Four 7 mm leads and two 2 mm wire pairs enter a robot's forearm from behind, through a sleeve that rolls ±170° with it. Design the piece that steers them into the sleeve, past a motor that would otherwise chafe them.

Datum is the sleeve's axis, seen from behind. The sleeve has a 24 mm bore and begins 6 mm inside a cast aluminium wall, in a 28.5 mm hole. The motor's flat flank stands 9.9 mm to the left of the axis, and runs from 14 mm above it downward and back beyond the wall. To the right the wall is free for at least 35 mm, and can be tapped 8 mm deep. The leads arrive from the right and a little below, in a bend.

The leads already have their plugs on, and are laid in after the motor is fitted. Expect 70 °C beside the motor and some oil. We build 400 robots a year.

The four leads bundle to about 17 mm, so the bore is 19 mm. It widens to 21 mm at the rear mouth, where the leads bend in, and to 20 mm at the wall. The mouth's inner edge, over which the leads bend, has a further round of 1 mm; left sharp, at about 98°, it would wear them. The round takes 0.9 mm of the 1 mm wall there, so the outer edge, which the leads don't touch, stays square.

The motor's flank leaves little room. With a 2 mm wall the tube is 23 mm across; set 2 mm to the right of the sleeve's axis, it clears the motor by 0.4 mm. At that offset the bore still lies within the sleeve's 24 mm, so the leads don't ride on the turning edge.

The 4 mm foot reaches only to the right, where two M4 screws hold it, 21 mm to the side of the tube's middle. A 6.5 mm slit along the underside takes the 7 mm leads one by one, with a light squeeze, and keeps them in. It doesn't keep in the 2 mm pairs, which can slip out and chafe. So once all are laid in, the pairs must be drawn straight and bound into the grooves between the leads, with a wrap of cloth harness tape round the whole bundle just behind the mouth.

A flared, slit tube with a one-sided foot would need its own mould, which 400 a year hardly repay. Printed from PA12 powder and tumbled smooth, it stands the heat and the oil.

The part in FreeCAD (millimetres):

```python
"""J4 lead guide. A trumpet, slit along its underside to take the leads one by one.

The origin is the tube's middle at the wall, 2 mm to the right of the sleeve's axis; x points left, y down and z back, away from the wall.
"""

import math
import FreeCAD as App
import Part
from FreeCAD import Vector

SIDES = (1, -1)
CLEAR = {3: 3.4, 4: 4.5, 5: 5.5, 6: 6.6, 8: 9, 10: 11, 16: 18}
LEAD_GUIDE_BORE, LEAD_GUIDE_LONG, LEAD_GUIDE_FOOT, LEAD_GUIDE_SCREWS = 19, 20, 4, [(-21, s * 8) for s in SIDES]
WRIST_LEAD = 7


def outline(corners):
    """A face through corners (u, v) or (u, v, radius) of the YZ plane."""
    points = [Vector(0, c[0], c[1]) for c in corners]
    bends = []
    for k, corner in enumerate(corners):
        p = points[k]
        if len(corner) < 3:
            bends.append((p, None, p))
            continue
        radius = corner[2]
        back = (points[k - 1] - p).normalize()
        ahead = (points[(k + 1) % len(points)] - p).normalize()
        half = back.getAngle(ahead) / 2
        start = p + back * (radius / math.tan(half))
        middle = p + (back + ahead).normalize() * (radius / math.sin(half) - radius)
        end = p + ahead * (radius / math.tan(half))
        bends.append((start, middle, end))
    edges = []
    for (start, middle, end), following in zip(bends, bends[1:] + bends[:1]):
        if middle:
            edges.append(Part.Arc(start, middle, end).toShape())
        edges.append(Part.LineSegment(end, following[0]).toShape())
    return Part.Face(Part.Wire(edges))


def hull(circles):
    """The face that a band encloses round circles (u, v, radius), listed anticlockwise."""
    def touch(circle, angle):
        return Vector(circle[0] + circle[2] * math.cos(angle), circle[1] + circle[2] * math.sin(angle), 0)

    pairs = list(zip(circles, circles[1:] + circles[:1]))
    normals = [math.atan2(b[1] - a[1], b[0] - a[0]) - math.acos((a[2] - b[2]) / math.dist(a[:2], b[:2])) for a, b in pairs]
    edges = []
    for k, (a, b) in enumerate(pairs):
        sweep_angle = (normals[k] - normals[k - 1]) % math.tau
        edges.append(Part.Arc(touch(a, normals[k - 1]), touch(a, normals[k] - sweep_angle / 2), touch(a, normals[k])).toShape())
        edges.append(Part.LineSegment(touch(a, normals[k]), touch(b, normals[k])).toShape())
    return Part.Face(Part.Wire(edges))


def revolved(section):
    """A section of (radius, height) corners turned about the z axis."""
    return outline(section).revolve(Vector(0, 0, 0), Vector(0, 0, 1), 360)


r, wall, (a, b) = LEAD_GUIDE_BORE / 2, 2, LEAD_GUIDE_SCREWS
foot = hull([(*a, 6), (*b, 6), (0, 0, r + wall)]).extrude(Vector(0, 0, LEAD_GUIDE_FOOT))
tube = revolved([(0, 0), (r + wall, 0), (r + wall, LEAD_GUIDE_LONG), (0, LEAD_GUIDE_LONG)])
part = foot.fuse(tube).removeSplitter()
# the bore, with a round on the mouth's inner edge, over which the leads bend
part = part.cut(revolved([(0, 0), (r + 0.5, 0), (r, 2, 4), (r, LEAD_GUIDE_LONG - 7, 30), (r + 1, LEAD_GUIDE_LONG, 1),
                          (r + wall + 1, LEAD_GUIDE_LONG), (r + wall + 1, LEAD_GUIDE_LONG + 1), (0, LEAD_GUIDE_LONG + 1)]))
slit = WRIST_LEAD - 0.5
part = part.cut(Part.makeBox(slit, 2 * r, LEAD_GUIDE_LONG, Vector(-slit / 2, 0, 0)))
for x, y in (a, b):
    part = part.cut(Part.makeCylinder(CLEAR[4] / 2, LEAD_GUIDE_FOOT + 2, Vector(x, y, -1)))

result = part.removeSplitter()
Part.show(result)
```
